Each side of our drone stands on one leg, and this part joins it to the body. Datum: underside of the 1.5 mm body plate, where the leg's axis meets it.

The leg is a 16 mm tube, 15.9 to 16.05, with a 1 mm wall. It splays 23.5 degrees outward, and its top end stops 5 mm from the datum along its axis. It must come out with one screw and may not be drilled. The plate has a 21 mm opening at the datum and 2.9 mm holes round it, 28 mm apart across the drone and 30 mm fore and aft. M2.5 x 6 screws come down through them; nobody can hold a nut below.

In a bad landing 27 N pushes up on the foot, 77 mm outboard and up to 125 mm fore or aft. That bends the joint and twists the leg in it with up to 1.3 N m. Quantity is 6,000 a year.

A slanted tube seat on a flat flange would be slow to machine, so it is moulded in glass-filled nylon. The flange, 37 by 38 mm and 4.5 thick, reaches past all four screws. They run into headed inserts melted in from below; the heads lie under the flange, so a pull clamps the nylon and doesn't draw the inserts out.

The leg plugs 21 mm deep into a 16.1 mm bore and stops on a ledge with a 14 mm throat. The bore has no draft, because it must grip along its whole length. A 1.8 mm slit on the inboard side lets it close, and one M3 x 16 screw with a lock nut draws two lugs together across it. That friction alone resists the 1.3 N m of twist, so it needs a test. Round the bore the wall is 2.45 mm at the flats, with a rib fore and aft.

The part in CadQuery (millimetres):

```python
"""Leg socket."""

from math import cos, radians, sin, tan
import cadquery as cq

LOWER_Z = 187.5  # underside of the lower plate
DRAFT = 1  # on the mouldings
CLEAR = {2.5: 2.7, 3: 3.2}  # screw holes, fine series
NUT = {2: (4, 1.6), 3: (5.5, 2.4)}  # ISO 4032 and 10511: across flats, the hexagon's height
EDGE = 0.3  # half the lead-in chamfer at the bore's mouth
LEG_ANGLE = 23.5
LEG_TUBE_L = 175
LEG_SCREW_PITCH = (28, 30)
FLANGE, FLANGE_T, FLANGE_CHAMFER = (37, 38), 4.5, 3
BOSS_AF, BOSS_L = 21, 26
BOSS_BORE = 16.1  # without draft, as it grips the leg
BOSS_THROAT, BOSS_LEDGE, BOSS_FLARE = 14, 1, 17  # the ledge that the leg stops on
RIB_W, RIB_REACH, GUSSET, GUSSET_T = 7.5, 12, (1, 7), 1.8
RIB_HOLE_AT, RIB_HOLE_D = 23, 3
BOSS_SLIT_W, BOSS_SLIT_END = 1.8, 2  # on the inboard side, from the mouth up to the flange
PINCH_AT, PINCH_R, PINCH_W = (-12, -21), 4.5, 14  # the lugs that the leg screw draws together across the slit
PINCH_SEAT, PINCH_RECESS_D = 5, 6
NUT_PLAY = 0.15  # across the flats of a moulded nut trap
INSERT_HOLE_D = 3.5
TEE_FLOOR = 12.5
SLEEVE_D = 22
LEG_L = (LOWER_Z - SLEEVE_D / 2) / cos(radians(LEG_ANGLE))  # along the leg, from the body plate to the middle of the foot
LEG_SEAT = LEG_L - TEE_FLOOR - LEG_TUBE_L
LEG_PLANE = cq.Plane(
    origin=(0, 0, 0),
    xDir=(cos(radians(LEG_ANGLE)), 0, sin(radians(LEG_ANGLE))),
    normal=(-sin(radians(LEG_ANGLE)), 0, cos(radians(LEG_ANGLE))),
)  # z up the leg, whose foot lies toward +x


def nut_trap(d):
    """The hexagon that holds a nut in a moulding."""
    return cq.Sketch().regularPolygon((NUT[d][0] + NUT_PLAY) / 2 / cos(radians(30)), 6)


def leg_socket_slit():
    """The room of the slit, about the leg's axis; it widens toward the mouth."""
    return (
        cq.Workplane(LEG_PLANE)
        .workplane(offset=-BOSS_SLIT_END)
        .center(-BOSS_AF / 2, 0)
        .rect(BOSS_AF, BOSS_SLIT_W)
        .extrude(-BOSS_L, taper=-0.6 * DRAFT)
    )


def leg_socket_moulding():
    """The flange's top is z = 0; the mould parts at y = 0."""
    lean, (long, wide) = tan(radians(DRAFT)), (size / 2 for size in FLANGE)
    flat, facet, rib = BOSS_AF / 2, BOSS_AF / 2 * tan(radians(22.5)), RIB_W / 2
    side = [(flat, 0), (flat - facet * lean, facet), (facet, flat), (rib, flat), (rib - 2 * lean, RIB_REACH)]
    root = (flat + FLANGE_T * sin(radians(LEG_ANGLE))) / cos(radians(LEG_ANGLE))
    across = cq.Plane(origin=(0, 0, 0), xDir=LEG_PLANE.xDir, normal=(0, -1, 0))
    pinch = cq.Plane(origin=across.toWorldCoords(PINCH_AT), xDir=LEG_PLANE.xDir, normal=(0, -1, 0))
    mouth = cq.Plane(
        origin=LEG_PLANE.toWorldCoords((0, 0, -BOSS_L)), xDir=LEG_PLANE.xDir, normal=LEG_PLANE.zDir * -1
    )

    plan = (
        cq.Sketch()
        .polygon([(long, 0), (long - wide * lean, wide), (wide * lean - long, wide), (-long, 0), (long, 0)])
        .vertices(">Y")
        .chamfer(FLANGE_CHAMFER)
        .reset()
    )
    flange = (
        cq.Workplane("YZ")
        .polyline([(0, 0), (0, -FLANGE_T), (wide, wide * lean - FLANGE_T), (wide, 0)])
        .close()
        .extrude(long, both=True)
        .intersect(cq.Workplane("XY").placeSketch(plan).extrude(-FLANGE_T))
    )

    boss = (  # octagon with a rib on each side
        cq.Workplane(LEG_PLANE)
        .workplane(offset=-BOSS_L)
        .polyline(side + [(-x, y) for x, y in reversed(side)])
        .close()
        .extrude(BOSS_L + flat)
        .cut(cq.Workplane("XY").box(2 * FLANGE[0], 2 * FLANGE[1], BOSS_L, centered=(True, True, False)))
    )

    slant = GUSSET[1] * tan(radians(LEG_ANGLE))
    gusset = (
        cq.Workplane("XZ")
        .polyline([
            (root - 1, 1 - FLANGE_T),
            (root + slant - 1, -FLANGE_T - GUSSET[1]),
            (root + slant, -FLANGE_T - GUSSET[1]),
            (root + slant + GUSSET[0], 1 - FLANGE_T),
        ])
        .close()
        .extrude(-GUSSET_T / 2)
    )

    lug = (
        cq.Workplane(pinch)
        .center(PINCH_R / 2, 0)
        .slot2D(3 * PINCH_R, 2 * PINCH_R)
        .extrude(-PINCH_W / 2, taper=DRAFT)
    )

    throat = cq.Workplane(LEG_PLANE).cylinder(BOSS_L, BOSS_THROAT / 2)
    flare = (
        cq.Workplane(LEG_PLANE)
        .workplane(offset=BOSS_LEDGE - LEG_SEAT)
        .circle(BOSS_THROAT / 2)
        .extrude(flat, taper=-BOSS_FLARE)
    )

    return (
        flange.union(boss)
        .union(gusset)
        .union(lug)
        .mirror("XZ", union=True)
        .cut(throat)
        .cut(flare)
        # seat for 16 mm tube
        .copyWorkplane(cq.Workplane(mouth))
        .cskHole(BOSS_BORE, BOSS_BORE + 4 * EDGE, 90, BOSS_L - LEG_SEAT)
        .cut(leg_socket_slit())
        .copyWorkplane(cq.Workplane(pinch).workplane(offset=PINCH_W / 2))
        .cboreHole(CLEAR[3], PINCH_RECESS_D, PINCH_W / 2 - PINCH_SEAT, PINCH_W)
        .cut(
            cq.Workplane(pinch)
            .workplane(offset=-PINCH_SEAT)
            .placeSketch(nut_trap(3))
            .extrude(PINCH_SEAT - PINCH_W / 2)
        )
        .cut(cq.Workplane(across).center(0, -RIB_HOLE_AT).circle(RIB_HOLE_D / 2).extrude(RIB_REACH))
    )


moulding = leg_socket_moulding()
socket = (
    moulding.copyWorkplane(cq.Workplane("XY"))
    .rarray(*LEG_SCREW_PITCH, 2, 2)
    .hole(INSERT_HOLE_D, FLANGE_T)
)

result = socket
```
